A cover for one corner of a warehouse robot, exposed to knocks and replaced on site.

Datum: a outward from the middle, b forward from the axle, z from the floor.
- Steel body: faces a = 555 and b = 563, corner cut back 79 mm. Its floor plate, z = 27 to 35, stands out to a = 584 and b = 609.
- M5 lugs: (347, 578) with its top at z = 144, and (566, 415) at z = 143.
- A fascia adjoins at a = 317.5. A bumper below reaches z = 41.5, from b = 440 round the corner, and a = 600, b = 625 outside.
- A scanner, 66 mm wide, fills z = 119 to 141. Its 40 mm head rises from there at (540, 565).
- In the end face at z = 125: a 19 mm sensor at a = 445, an aerial's 43 x 30 mm face at a = 388.
- Another scanner looks along the flank: at z = 70 to 98, nothing beyond a = 565.
- The deck's underside is at z = 184; 300 a year.

The flank has to be cut back deeply at mid height, yet stand out above and below. Bent sheet can't follow that round a corner, so I mould the cover in PC-ABS, which is tough enough for knocks. The wall is 3 mm, but 2.25 mm where the groove's back runs beside the steel faces and 4 mm in the groove's lower slope. Inside corners are rounded 1.5 mm.

The recess becomes a groove from z = 56 to 104 that reaches in almost to the steel body. A mould that opened upward would lock in it. This one opens sideways, 20 degrees from the a direction, and the level faces have 0.6 degrees of draft to suit.

The roof lies at about z = 146, over the scanner's body. A slot, 42 mm wide at the head, lets the head through and runs back to the steel body, so the cover slides on from outside. The lower edge is notched over the bumper from b = 435, 5 mm short of the bumper's end. On its way along the slot the cover moves 4 mm in b while the flank's skirt passes the bumper, so the skirt clears the bumper's end by 1 mm. With a notch that started only 1 mm short, it would catch there by 3 mm.

The aerial's window is moulded. The sensor's hole and the two screw holes are drilled. Both screws go in from above.

CAD program (CadQuery, mm):

```python
"""Front left cover, left as one faces the robot's front.

It is shaped at x = a, y = b, and turned at the end to its own corner, where x = -a and y = -b.
"""

import math
import cadquery as cq

CLEAR = {3: 3.4, 4: 4.5, 5: 5.5, 6: 6.6, 8: 9}  # clearance holes
HALF_W, HALF_L, CORNER_R = 592, 617, 104  # faces of the corner covers
CORNER_X, CORNER_Y = HALF_W - CORNER_R, HALF_L - CORNER_R
CORE_X, CORE_Y, CORE_CUT = 555, 563, 79  # outside of the steel body, and its cut corners
BUMPER_Z = 25
BUMPER_H = 16.5
BUMPER_END_Y = 440
FLOOR_Z = 27
LEG_TOP = 178
LUG_L = 26
LUG_NEAR = 11
LUG_FAR = LUG_L - LUG_NEAR
SHELL, DRAFT, SHUT_OFF = 3, 0.6, 5
ROOT_R = SHELL / 2  # in the mouldings' inside corners
COVER_PULL, COVER_LEVEL = 20, (450, HALF_L)  # the mould opens at this angle to x; the covers' heights hold at this place
COVER_X, COVER_TOP, COVER_EDGE, COVER_GAP = 318, 146, 1.5, 0.5
TAPER_Y = (360, 416)  # the covers run in to the side walls
GROOVE_Z, GROOVE_DEPTH, GROOVE_RISE = (56, 104), 18, 8
SKIRT_TOP = BUMPER_Z + BUMPER_H + 0.5
COVER_SCREWS = ((347, CORE_Y + LUG_FAR + 0.1), (CORE_X + LUG_NEAR + 0.1, 415))
AERIAL_X, SONAR_X, FITTING_Z, AERIAL, AERIAL_R = 388, 445, 125, (44, 31), 2
BUTTON_D = 19
SCANNER_H = 22
SCANNER_HEAD = (40, 38)
SCANNER_OUT = 47  # its axis from the cut corner
SCANNER = (119, 12)


def both_ways(half):
    """An outline that is symmetric about y = 0, from its half."""
    return [*half, *((x, -y) for x, y in reversed(half))]


def creases(solid, inside):
    """The edges where faces meet at 40 degrees or more, in an inside corner or an outside one."""
    edges = []
    for edge in solid.Edges():
        middle = edge.positionAt(0.5)
        n = [face.normalAt(middle) for face in edge.ancestors(solid, "Face").Faces()]
        if math.degrees(n[0].getAngle(n[-1])) > 40 and solid.isInside(middle + (n[0] - n[-1]) * 0.05) == inside:
            edges.append(edge)
    return edges


def block(x0, x1, y0, y1, z0, z1):
    return cq.Workplane(origin=(x0, y0, z0)).box(x1 - x0, y1 - y0, z1 - z0, centered=False)


def drill(body, at, way, d, depth):
    """A hole that goes in against way."""
    return body.cut(cq.Workplane(cq.Plane(origin=at, normal=way)).circle(d / 2).extrude(-depth))


def drafted(z, way):
    """A level face of a corner cover at height z, which falls (way 1) or rises toward the mould's pull."""
    return cq.Location((*COVER_LEVEL, z), (0, 0, 1), COVER_PULL) * cq.Location((0, 0, 0), (0, 1, 0), way * DRAFT)


def trim(body, place, side):
    """Takes off what lies above the place (side 1) or below it."""
    return body.cut(cq.Workplane(cq.Plane(place * cq.Location((0, 0, side * 100)))).box(1200, 1200, 200))


def cover_plan(inset, z, start, tip, knee=0):
    """A corner cover seen from above, inset from its face, from x = start to its tip; its inner side lies within the steel body. knee: the radius where it turns in to the tip."""
    x, y, turn = HALF_W - inset, HALF_L - inset, TAPER_Y[1] + 0.3 * inset
    reach = (CORNER_R - inset) * math.sqrt(0.5)
    wire = (
        cq.Workplane(origin=(0, 0, z))
        .polyline([(CORNER_X, y), (start, y), (start, tip[1]), tip, (x, turn), (x, CORNER_Y)])
        .threePointArc((CORNER_X + reach, CORNER_Y + reach), (CORNER_X, y))
        .close()
        .val()
    )
    plan = cq.Face.makeFromWires(wire)
    if knee:
        corner = cq.Workplane(obj=plan).vertices(cq.selectors.NearestToPointSelector((x, turn, z)))
        plan = plan.fillet2D(knee, corner.vals())
    return plan


def cover_groove(wall):
    """The groove round a cover, or with wall the groove and its walls."""
    sill = GROOVE_Z[0] + GROOVE_RISE - wall
    plan = cover_plan(GROOVE_DEPTH + wall, sill - 2 * GROOVE_RISE, COVER_X - 30, (CORE_X - wall, TAPER_Y[0] - 26), 20)
    foot = cq.Face.makeFromWires(plan.outerWire().offset2D(2 * GROOVE_DEPTH, "intersection")[0])
    taper = math.degrees(math.atan2(GROOVE_DEPTH, GROOVE_RISE))
    slope = cq.Workplane(obj=cq.Solid.extrudeLinear(foot, cq.Vector(0, 0, 2.5 * GROOVE_RISE), taper))
    slope = trim(slope, drafted(sill + 1.5, 1), 1)

    groove = block(COVER_X - 10, 2 * HALF_W, TAPER_Y[0] - 5, 2 * HALF_L, sill - 1.5 * GROOVE_RISE, COVER_TOP)
    groove = trim(groove, drafted(GROOVE_Z[1] + wall, -1), 1).cut(slope)

    # here the groove reaches the steel body, and runs straight along the flank
    near_x, near_y, mouth = CORE_X + 4.5 - 0.75 * wall, CORE_Y + 4.5 - 0.75 * wall, HALF_L - GROOVE_DEPTH - wall
    cut_x, cut_y = near_x - CORE_CUT - 2, near_y - CORE_CUT - 2
    behind = (
        cq.Workplane()
        .polyline([(0, 0), (0, mouth), (COVER_X + 8, mouth), (455 - wall, near_y), (cut_x, near_y), (near_x, cut_y), (near_x, 0)])
        .close()
        .extrude(LEG_TOP)
        .edges("|Z")
        .fillet(2)
    )
    return groove.cut(behind)


def cover_body(wall):
    """The cover's outer body, or with wall the room in it, for the corner at +x, +y."""
    start, tip = COVER_X - 5 * bool(wall), (CORE_X + COVER_GAP + SHELL - 1.2 * wall, TAPER_Y[0] + wall)
    plan = cover_plan(wall, 0, start, tip, wall)
    body = cq.Workplane(obj=cq.Solid.extrudeLinear(plan, cq.Vector(0, 0, LEG_TOP)))
    body = trim(body, drafted(COVER_TOP - wall, 1), 1)
    if not wall:
        body = trim(body, drafted(FLOOR_Z + 1, -1), -1)
        body = (
            body.faces(">Z")
            .edges()
            .filter(lambda e: e.Center().x > COVER_X + 1 and e.Center().y > TAPER_Y[0] + 1)
            .fillet(COVER_EDGE)
        )
    body = body.cut(cover_groove(wall))
    roots = []
    for edge in creases(body.solids().val(), inside=not wall):
        middle = edge.positionAt(0.5)
        if middle.x > start + 1 and middle.y > tip[1] + 0.1 and middle.z > FLOOR_Z:
            roots.append(edge)
    return body.newObject(roots).fillet(ROOT_R)


def cover_skin():
    """What the mould's cavity forms: the outer body with the bumper's notch."""
    # the skirt moves 4 mm along y while it slides in past the bumper's end, and clears it by 1 mm
    notch = block(0, 2 * HALF_W, BUMPER_END_Y - 5, 2 * HALF_L, 0, COVER_TOP)
    notch = trim(notch, drafted(SKIRT_TOP + 1, -1), 1)
    return cover_body(0).cut(notch)


def aerial_window():
    return (
        cq.Workplane("XZ", origin=(AERIAL_X, HALF_L, FITTING_Z))
        .rect(*AERIAL)
        .extrude(SHELL)
        .edges("|Y")
        .fillet(AERIAL_R)
    )


def cover_seat(x, y):
    """Where a screw bears on a cover's top."""
    roof = cq.Plane(drafted(COVER_TOP, 1))
    rise = (cq.Vector(x, y, COVER_TOP) - roof.origin).dot(roof.zDir) / roof.zDir.z
    return cq.Vector(x, y, COVER_TOP - rise), roof.zDir


COVER_GATE = cq.Location(cover_seat(COVER_X + 1, CORE_Y + 3.5)[0], cq.Vector(0, 0, 1), COVER_PULL) * cq.Location((0, 0, -SHELL / 2))  # a flat at the hidden corner


def cover_rooms():
    """What the mould's core forms: the room in the cover, that of the steel body, and the slot through which a scanner's head stands."""
    x, y = CORE_X + COVER_GAP, CORE_Y + COVER_GAP
    steel = (
        cq.Workplane()
        .polyline([(0, 0), (x, 0), (x, y - CORE_CUT), (x - CORE_CUT, y), (0, y)])
        .close()
        .extrude(LEG_TOP)
    )

    foot, shift = SCANNER
    # the middle of the cut corner of the body: x points out, z up
    diagonal = cq.Location((CORE_X - CORE_CUT / 2, CORE_Y - CORE_CUT / 2, foot + SCANNER_H - 2 * SHELL), (0, 0, 1), 45)
    axis = (diagonal * cq.Location((SCANNER_OUT, shift, 0))).toTuple()[0]
    under = cq.Location(axis, (0, 0, 1), COVER_PULL)
    slot = (
        cq.Workplane(cq.Plane(under))
        .circle(SCANNER_HEAD[0] / 2 + 1)
        .extrude(SCANNER_HEAD[1])
        .polyline(both_ways([(1.5, SCANNER_HEAD[0] / 2 + 0.9), (-2 * SCANNER_OUT, SCANNER_HEAD[0] / 2 + 6)]))
        .close()
        .extrude(SCANNER_HEAD[1])
    )
    slot = trim(slot, under * cq.Location((0, 0, 6 * SHELL), (0, 1, 0), SHUT_OFF), 1)
    return [cover_body(SHELL), steel, slot]


def cover_moulding():
    moulding = cover_skin()
    for room in cover_rooms():
        moulding = moulding.cut(room)
    gate = cq.Workplane(cq.Plane(COVER_GATE * cq.Location((-5, 0, 0)))).box(10, 20, 20)
    return moulding.cut(gate).cut(aerial_window())


cover = cover_moulding()
for x, y in COVER_SCREWS:
    cover = drill(cover, *cover_seat(x, y), CLEAR[5], SHELL + 1)
cover = drill(cover, (SONAR_X, HALF_L, FITTING_Z), (0, 1, 0), BUTTON_D + 0.2, SHELL)

result = cover.rotate((0, 0, 0), (0, 0, 1), 180)
```
